- A toothed belt leaves its drive pulley and enters a helicopter's tail boom. Two guide rollers press its strands together there; this part carries both rollers.
- Datum: the boom's axis, midway between two side plates whose inner faces are 170 mm apart.
- Each roller has a hub 20 mm long with a 6 mm bore, held by an M6 × 30 screw. The hub's lower end sits 22.5 mm left or right of the datum and 9.5 mm below it.
- The roller axes lean toward each other at the top, 8.3° from upright.
- The side plates offer M5 screws 3 mm and 20 mm below the datum.
- Keep the space above the roller seats free for the belt.
- Load: 150 N outward on each roller, 10 mm above its seat.
- Oil mist, dust, vibration. 30 a year.

The rollers lean, and a belt runs off a roller that leans wrongly. The angle is therefore cut into the part: the top is a shallow V whose faces slope 8.3°, square to each roller's screw. No wedge or shim can be lost.

It is a bar of 6061, 12 mm thick, milled to 170 mm so that it fits between the side plates. The M6 seats are tapped 12 mm deep in a jig that holds the lean. The screw reaches 10 mm into them.

Two M5 screws in each end, 17 mm apart, keep the bar from rolling. The upper one sits only 3 mm below the datum, so the ends rise to 4 mm above it, well outside the rollers.

The bar is about 14 mm deep at the bottom of the V. There, 150 N at 20 mm gives 3 N m and about 7 MPa. Stiffness and thread depth set its size, not strength.

The model, in build123d:

```python
"""Roller bridge."""

import math
from build123d import *

FRAME_HALF = 85
MODULE = 2
PINION_TEETH = 20
GEAR_TEETH = 70
PINION_X = MODULE * (PINION_TEETH + GEAR_TEETH) / 2
HTD5 = (5, 0.57, 1.6, 2.15, 1.6, 0.5)
ENGINE_X, ENGINE_Z = PINION_X + 227.4, 515  # the drive pulley turns about an upright axis at ENGINE_X
TAIL_PULLEY_Z = 127.5
TAIL_X = 2200
TAIL_Z = 730
TAIL_DRIVE_TEETH = 22
TAIL_TEETH = 44
TAIL_PULLEY = 17
ROLLER = (28, 18, 20)
FRONT_PINCH = 7
BRIDGE, BRIDGE_SCREWS = (12, -27, 4), (-20, -3)  # the front rollers' bar: thickness, bottom and top from the tube's axis
TAIL_BELT_Z = ENGINE_Z + TAIL_PULLEY_Z + TAIL_PULLEY / 2
BOOM_RISE = math.degrees(math.atan2(TAIL_Z - TAIL_BELT_Z, TAIL_X - ENGINE_X))
DOWN = (Align.CENTER, Align.CENTER, Align.MAX)
CUT = Mode.SUBTRACT


def sin(degrees):
    return math.sin(math.radians(degrees))


def cos(degrees):
    return math.cos(math.radians(degrees))


COARSE = {3: 0.5, 4: 0.7, 5: 0.8, 6: 1, 8: 1.25, 10: 1.5, 12: 1.75}


def facing(point, way):
    """A place whose Z axis points that way."""
    return Plane(point, z_dir=way).location


def outline(points):
    """A sketch through points (x, y), or (x, y, radius) where the corner is round."""
    if sum(a[0] * b[1] - a[1] * b[0] for a, b in zip(points, points[1:] + points[:1])) < 0:
        points = points[::-1]
    with BuildSketch(mode=Mode.PRIVATE) as sketch:
        Polygon(*[p[:2] for p in points], align=None)
        for p in points:
            if len(p) > 2:
                fillet(sketch.vertices().sort_by_distance((*p[:2], 0))[0], p[2])
    return sketch.sketch


def holes(places, diameter, depth):
    """Holes down the Z axis of each place, in the open part."""
    with Locations(*places):
        Cylinder(diameter / 2, depth, align=DOWN, mode=CUT)


def tapped(places, size, depth):
    """Blind tapped holes, drilled two pitches deeper than the thread."""
    holes(places, size, depth)
    holes(places, round(size - COARSE[size] + 0.001, 1), depth + 2 * COARSE[size])


def raised(sketch, low, high, mode=Mode.ADD, plane=Plane.XY):
    """Extrudes a sketch between two heights over its plane, in the open part."""
    extrude(plane.offset(low) * sketch, high - low, dir=plane.z_dir, mode=mode)


def tip_radius(teeth, belt):
    return teeth * belt[0] / (2 * math.pi) - belt[1]


TAIL = Pos(TAIL_X, 0, TAIL_Z) * Rot(0, -BOOM_RISE, 0)


def spot(place, x=0, y=0, z=0):
    """A point of a place, in the aircraft's frame."""
    return (place * Pos(x, y, z)).position


def way_of(place, way=(0, 0, 1)):
    return spot(place, *way) - spot(place)


BELT_RADII = [radius + 0.02 + HTD5[4] / 2 for radius in (tip_radius(TAIL_DRIVE_TEETH, HTD5), tip_radius(TAIL_TEETH, HTD5), ROLLER[0] / 2)]
FRONT_RUN = 16


def front_roller(side):
    """It leans so that the strand leaves the drive pulley level, and the roller along the boom; X points to where the strand runs on."""
    level, aft = Vector(cos(FRONT_RUN), -side * sin(FRONT_RUN)), way_of(TAIL, (1, 0, 0))
    leaves = Vector(ENGINE_X, 0, TAIL_BELT_Z) + Vector(sin(FRONT_RUN), side * cos(FRONT_RUN)) * BELT_RADII[0]
    meets, axis = leaves + level * ((abs(leaves.Y) - FRONT_PINCH) / sin(FRONT_RUN)), level.cross(aft).normalized()
    return Plane(meets + axis.cross(level) * BELT_RADII[2], level.cross(axis), axis * side).location


BRIDGE_AT = TAIL * Pos(spot(TAIL.inverse() * front_roller(1)).X, 0, 0)
ROLLER_SEATS = [BRIDGE_AT.inverse() * front_roller(side) * Pos(0, 0, -ROLLER[2] / 2) for side in (-1, 1)]

thick, bottom, top = BRIDGE
seat, up = spot(ROLLER_SEATS[1]), way_of(ROLLER_SEATS[1])

def slope(y, radius):
    return y, seat.Z - (y - seat.Y) * up.Y / up.Z, radius
half = [(FRAME_HALF, bottom), (FRAME_HALF, top), (64, top, 3), slope(56, 6)]
with BuildPart() as bridge:
    raised(outline([*half, slope(0, 20), *((-p[0], *p[1:]) for p in half[::-1])]), -thick / 2, thick / 2, plane=Plane.YZ)
    tapped(ROLLER_SEATS, 6, 12)
    tapped([facing((0, side * FRAME_HALF, z), (0, side, 0)) for side in (-1, 1) for z in BRIDGE_SCREWS], 5, 15)

result = bridge.part
```
